A wooden step stool has two upright end frames, and we need the long bars that join them at front and back: one pair under the top, one pair at the floor. That makes 800 a year, and a single design for both pairs would help the price.

The frames' inner faces are 422 mm apart. The frames are 19 mm thick, with upright grain, and may be cut into from inside to 13 mm. Their outer edges lean inwards 10° from upright, and the bars lie flush with them. Measured from the floor, the upper bar is glued to the level underside of the top at 256 mm, and the lower bar's underside is at 0.5 mm.

Somebody will stand on the lower bar: 1,200 N on a shoe 100 mm wide, anywhere along it, even against a frame. Bare feet and hands touch the bars.

Standing against a frame puts 1,200 × 372 / 422 = 1,058 N into one end. Glue on end grain holds poorly, so each end has a stub tenon 8 × 38 mm and 12 mm long, glued on its cheeks. The peak shear at its root is 1.5 × 1,058 / (8 × 38) = 5.2 MPa; clear pine bears about 9.

The rail is sawn pine, 19 × 53 mm. Both edges are bevelled by 10°, so they lie level when the rail leans. Turned over, the same piece serves at the top and at the floor. Only the free edge is rounded, to 1.5 mm; the other stays sharp for gluing to the top.

The tenon keeps 10 mm from the edge nearest the top or floor, which leaves wood in the frame there, and 5 mm from the free edge. A rail fitted upside down therefore sits 5 mm out and is noticed. The tenon is bevelled too, so the rail won't go in end for end.

The model, in CadQuery:

```python
"""Side rail. Both edges are bevelled to lie level. The free one is eased: down on an apron, up on a floor rail.

Drawn upright, the way up of an apron. The origin is in the middle of the rail, not on the floor.
"""

from math import radians, tan
import cadquery as cq

BOARD = 19
LENGTH = 460
SPLAY = 10                  # of the legs, from upright
EASE = 1.5                  # on tread, outer faces of the frames and free edges of the rails; other edges are sanded, drawn sharp
SIDE_RAIL_H = 53            # along the slope; one section for aprons and floor rails
TENON_T, TENON_W, TENON_L = 8, 38, 12  # on both ends of every rail
EDGE_SHOULDER = 10          # from a side rail's tenon to the edge that meets top or floor
SLOPE = tan(radians(SPLAY))
RAIL_L = LENGTH - 2 * BOARD  # between the shoulders
TENON_Z = SIDE_RAIL_H / 2 - EDGE_SHOULDER - TENON_W / 2


def strip(thick, height, slope=0, middle=0):
    """Corners of the section of a rail or tenon, whose two edges rise by slope across it."""
    x, z = thick / 2, height / 2
    return [(u, middle + v + u * slope) for u, v in ((-x, -z), (x, -z), (x, z), (-x, z))]


rail = (
    cq.Workplane("XZ")
    .polyline(strip(BOARD, SIDE_RAIL_H, SLOPE)).close()
    .extrude(RAIL_L / 2, both=True)
    .faces("<Z").edges("|Y").fillet(EASE)
)

# The tenons are bevelled like the edges, so that the rail doesn't go in end for end
tenons = (
    cq.Workplane("XZ")
    .polyline(strip(TENON_T, TENON_W, SLOPE, TENON_Z)).close()
    .extrude(RAIL_L / 2 + TENON_L, both=True)
)

result = rail.union(tenons)
```
